If someone leans on the long cover of our linear axis, it must not sag onto the moving carriage. Rollers on the carriage are to catch it; please design the roller, 800 a year.

Heights are from the base's sole. The roller turns on a fixed 5 mm steel pin at height 83.5, in a window through the carriage that is 25 mm long and 9 wide with round ends. The motor's coil closes the window below, at height 72. Above, the cover has a rib 6 mm wide along the direction of travel, its lower edge at 94.3. In normal running roller and rib must not touch. Once the cover has given about 1 mm, they must. Reckon with 100 N from a hand, at any speed, without grease.

Acetal runs dry on a steel pin and won't mark the aluminium rib. The roller is a plain disc, turned from bar.

Its diameter follows from the heights. At 20 mm the top stands at 93.5, which leaves 0.8 mm to the rib, and the bottom at 73.5, which leaves 1.5 mm to the coil.

It is 8 mm wide, more than the rib, with 0.5 mm to the window on each side. The window's round ends would almost touch square corners, so both rims have a 0.5 mm chamfer. That leaves 0.2 mm there when the roller is centred. Once it has slid 0.24 mm along its pin, its rims rub lightly on the round ends, before its faces reach the straight sides. The 5.1 mm bore runs freely on the pin, and 100 N over 5 x 8 mm is only 2.5 MPa. Speed is the tighter limit: at 1 m/s of travel the bore rubs at 0.25 m/s, which makes about 0.6 MPa·m/s, some six times what dry acetal bears for long. At a friction of 0.25 that is 6 W, or 60 J in ten seconds. Acetal conducts too badly to spread that heat from the bore, but the steel pin draws most of it off: even all 60 J would warm the pin, 30 mm long and 4.6 g, by only some 28 °C on average. So it stands a hand's short lean, but not one that lasts for minutes at speed; for that it would need a ball bearing, 5 x 16 x 5 mm.

The model, in CadQuery:

```python
"""Cover roller, drawn about its own middle with its axis along Z; in the carriage the axis lies level, at height 83.5."""

import cadquery as cq

ROLLER_D = 20
ROLLER_W = 8
AXLE_D = 5

result = (
    cq.Workplane("XY")
    .circle(ROLLER_D / 2)
    .extrude(ROLLER_W / 2, both=True)
    .faces("<Z or >Z")
    .edges()
    .chamfer(0.5)
    .faces(">Z")
    .workplane()
    .hole(AXLE_D + 0.1)
)
```
